- Closes the end of a barrel on a drone's camera yoke and carries the bearing on which the camera tilts.
- Datum: the barrel's outer end, z inward along the tilt axis, mm.
- Barrel: bore 20.6 down to a shoulder at z = 5.3. Two countersunk M1.6 x 4 screws come in radially at z = 2.6, at 30° and 150° from x.
- Bearing 3 x 6 x 2.5, its inner end at z = 11.5.
- One of the two also carries a stator (bore 7.5, 4 long, from z = 7.2) and a sensor ring (18 x 9, from z = 5.3). The other passes a 1.2 cable to the hollow shaft. Both should be the same piece.
- Cables enter through the barrel's side along +y, at z = 2.2. Silicone bushes, 3 x 2, line their holes.
- A film disc, 18.6 x 0.5, covers the end flush.
- Load: a 63 g head at 5 g, shared by two; 22 mN m. A wave washer on the idle side also presses both bearings outward with 5 N.
- 800 yearly.

One shape has to serve the motor side and the idle side, so it has the stator's seat and a clear way through the middle. I turn it from 6061-T6 bar and anodise it orange.

The flange is 20.56 mm across and 5.3 mm deep. It locates on the barrel's shoulder, and the radial screws only hold it there. A 15 mm recess gives the cable room to bend and leaves a 2.8 mm wall for the M1.6 threads. A 1.4 mm web closes the recess.

Two 3 mm holes, one in from the side and one through the web, lead the motor's cable to the sensor ring. The camera's cable takes the 5.2 mm bore instead. The side hole sits at z = 2.35. On the cables' own line, z = 2.2, it would leave only 0.2 mm of metal under the film's seat, which a drill would bulge or tear. Here 0.35 mm is left, the hole clears the web by 0.05 mm, and a cable at z = 2.2 still passes the bush with 0.25 mm to spare.

The tube is 7.46 mm outside for bonding the stator, which rests on a shoulder at z = 7.2. The bearing's seat opens inward, with its shoulder outward, so a pair of these bases holds the head from both sides.

CAD program (build123d, mm):

```python
"""Pitch base."""

from build123d import *

ON = (Align.CENTER, Align.CENTER, Align.MIN)
BOND = 0.04
LEAD_IN = 0.3
SEAT_GRIP = 0.012
BARREL_SEAT = 20.6
PM_FLANGE = 5.3
PM_RECESS = 3.9
PM_STATOR_Z = 7.2
PM_TUBE_D = 7.5
PM_TUBE_TOP = 11.5
PM_LOCK_Z = 2.6
PM_LOCK_ANGLES = (30, 150)
PM_LOCK_L = 4
PM_BEARING = (3, 6, 2.5)
PM_WIRE_R = 5.9
PM_WIRE_Z = 2.35  # 0.15 further in than the cables, for the metal under the film's seat
PM_WIRE_HOLE = 3
PM_ROOM_D = 15
PM_COVER_D = 18.6
PM_COVER_T = 0.5
PM_BASE_OUT = [(BARREL_SEAT - BOND, 0), (BARREL_SEAT - BOND, PM_FLANGE - LEAD_IN), (BARREL_SEAT - BOND - 2 * LEAD_IN, PM_FLANGE), (8.6, PM_FLANGE),
               (8.6, PM_STATOR_Z), (PM_TUBE_D - BOND, PM_STATOR_Z), (PM_TUBE_D - BOND, PM_TUBE_TOP - 0.2), (PM_TUBE_D - BOND - 0.4, PM_TUBE_TOP)]
PM_BASE_IN = [(PM_COVER_D + 0.2, 0), (PM_COVER_D + 0.2, PM_COVER_T), (PM_ROOM_D, PM_COVER_T), (PM_ROOM_D, PM_RECESS), (5.2, PM_RECESS), (5.2, PM_TUBE_TOP - 2.5),
              (PM_BEARING[1] - SEAT_GRIP, PM_TUBE_TOP - 2.5), (PM_BEARING[1] - SEAT_GRIP, PM_TUBE_TOP - 0.2), (6.4, PM_TUBE_TOP)]


def half_section(outside, inside=None):
    """Half section of a turned piece from its outer and inner (diameter, height) points, both rising."""
    inside = inside or [(0, outside[0][1]), (0, outside[-1][1])]
    with BuildSketch(Plane.XZ) as s:
        Polygon(*[(d / 2, z) for d, z in outside + inside[::-1]], align=None)
    return s.sketch


def at_locks(d):
    """The places of a pitch base's screws on the diameter d, z pointing outward."""
    return [Rot(0, 0, angle) * Pos(d / 2, 0, PM_LOCK_Z) * Rot(0, 90, 0) for angle in PM_LOCK_ANGLES]


with BuildPart() as base:
    revolve(half_section(PM_BASE_OUT, PM_BASE_IN), Axis.Z)
    with Locations((0, PM_WIRE_R)):  # cable ways
        Hole(PM_WIRE_HOLE / 2)
    with Locations(Location((0, 0, PM_WIRE_Z), (-90, 0, 0))):
        Cylinder(PM_WIRE_HOLE / 2, BARREL_SEAT, align=ON, mode=Mode.SUBTRACT)
    with Locations(at_locks(BARREL_SEAT)):  # tapped M1.6
        Hole(1.6 / 2, PM_LOCK_L)

result = base.part
```
